A plastic guard is held under a quadcopter's arm by the four M3 screws that also hold the motor. Plastic under a screw head creeps, and the motor would work loose. Design the piece that prevents this.

Going up from the screw head (5.7 mm across) come your piece, the guard's floor, the arm and the motor. The floor is 2.4 mm thick with a reamed 6.0 mm hole. The arm is phenolic laminate, with a slot 3.2 mm wide and 4.7 mm long over the hole. Your piece should stay in the guard when the screws are out, and must hold the guard up.

The M3 × 10 screw passes your piece, the floor and the 4 mm arm. It must enter the motor by 2 to 3 mm. Screw tension is about 670 N. We use 800 a year.

The clamp has to pass the plastic through metal, so this is a shoulder washer. I turn it from 6061-T6 in one chucking, which keeps shank, flange and bore true to each other.

The shank is 2.5 mm long, 0.1 mm more than the floor, so that it bears directly on the arm. A shank of just the floor's 2.4 mm would have no margin for a thick floor: 670 N on the 22 mm² of plastic under the flange is 30 MPa, which squeezes a floor of 2000 MPa modulus by only about 0.04 mm. On a floor 0.1 mm over size it would stop short of the arm and the plastic would carry the clamp; the 2.5 mm shank still reaches the arm there. On a floor to size the guard has 0.1 mm of room between flange and arm, and its grip on the shanks keeps it from rattling. At 6.04 mm the shank presses into the 6.0 mm hole and stays there, and a 0.3 mm chamfer starts it. The 8 mm flange overlaps the plastic by 1 mm all round, which holds the guard up. It is 1 mm thick, so the screw enters the motor by 10 − 1 − 2.5 − 4 = 2.5 mm, within the limits.

The bore is 3.2 mm. At its chamfered end the shank has 15.2 mm² of section, so 670 N gives 44 MPa. The arm's slot leaves only about 11 mm² of contact, or some 60 MPa, which the laminate can take flatwise.

The part in build123d (millimetres):

```python
"""Guard washer. A shoulder washer: its shank passes the guard's floor to the arm, to keep a motor screw's clamp off the plastic.
Drawn upside down: the shank points down from z = 0, where the flange meets the guard's floor, and the screw head lies on top.
The screw enters the motor's base by 2.5 and ends 1.2 under the coils."""

from build123d import *

UP = (Align.CENTER, Align.CENTER, Align.MIN)
DOWN = (Align.CENTER, Align.CENTER, Align.MAX)
M3_CLEAR = 3.2
GUARD_WASHER_D = 8
GUARD_WASHER_T = 1
GUARD_SEAT = 6
SEAT_PRESS = 0.04
LEAD_IN = 0.3  # chamfer that starts the shank in the guard's hole
GUARD_FLOOR = 2.4
SHANK_SPARE = 0.1  # past the floor, so that the shank reaches the arm through a thick one too

with BuildPart() as washer:
    Cylinder((GUARD_SEAT + SEAT_PRESS) / 2, GUARD_FLOOR + SHANK_SPARE, align=DOWN)
    chamfer(washer.edges().group_by(Axis.Z)[0], LEAD_IN)
    Cylinder(GUARD_WASHER_D / 2, GUARD_WASHER_T, align=UP)
    Hole(M3_CLEAR / 2)

result = washer.part
```
